An underwater sensor hangs on an upright pole at the bow of a small boat. The pole lies against the front of a horizontal rail that turns to swing it up. A connector on each side of the pole joins the two.

Datum: the corner line where the pole's side meets the rail's front face.
- Pole and rail are 30 mm square T-slot profiles for M6 slot nuts. The rail's slot runs level, at its mid-height. The pole's slot runs upright, 15 mm ahead of the rail's face.
- The pole's height is changed now and then. For this the screws in its sides are loosened, and those in the rail stay tight. The screws in the pole's sides have a 12 mm washer.
- Pole and sensor weigh 2.6 kg. Swung up, they put 9.5 N m on the pair of connectors, about the rail's axis.
- Splashed and dipped in salt water.
- Two a year.

Two faces meet at a right angle, so a piece of angle section does the job: 30 by 30 by 5 in 6063-T6, sawn 26 long to stay within the rail's height, then drilled and anodised.

Each leg has one 6.6 hole, 15 mm from the corner, over its slot. The two holes differ on purpose. The one on the rail is countersunk, so that its screw lies flush, out of the way of the other screw and its washer. The one on the pole is plain, so a washer clamps flat on the leg and can be loosened many times while the pole slides past.

Swung up, each angle takes half of 9.5 N m. It pries against its own edge, 13 mm from the screw, which pulls the rail's screw with about 365 N. An M6 carries that easily.

CAD program (FreeCAD, mm):

```python
"""Pole angle. Its plain hole takes the screw that sets the pole's depth"""

import FreeCAD as App
import Part
from FreeCAD import Vector

X = Vector(1, 0, 0)
Y = Vector(0, 1, 0)
PROFILE = 30
HALF = PROFILE / 2
CLEARANCE = {2.5: 2.7, 3: 3.4, 4: 4.5, 5: 5.5, 6: 6.6, 8: 9}
SINK = 2.24  # ISO 10642 head across, in diameters
PLATE = 5  # angles, brackets and sheets, so that one length of M6 screw suits them all
ANGLE_LEG, ANGLE_L = 30, 26


def angle_section(x_leg, y_leg, z):
    points = [(0, 0), (x_leg, 0), (x_leg, PLATE), (PLATE, PLATE), (PLATE, y_leg), (0, y_leg), (0, 0)]
    return Part.Face(Part.makePolygon([Vector(x, y, z) for x, y in points]))


section = angle_section(ANGLE_LEG, ANGLE_LEG, -ANGLE_L / 2)
angle = section.extrude(Vector(0, 0, ANGLE_L))

sink_radius = SINK * 6 / 2
angle = angle.cut(Part.makeCylinder(CLEARANCE[6] / 2, PLATE, Vector(HALF, 0, 0), Y))
# a 90 degree countersink is as deep as its radius
angle = angle.cut(Part.makeCone(sink_radius, 0, sink_radius, Vector(HALF, PLATE, 0), -Y))
angle = angle.cut(Part.makeCylinder(CLEARANCE[6] / 2, PLATE, Vector(0, HALF, 0), X))

result = angle
Part.show(result)
```
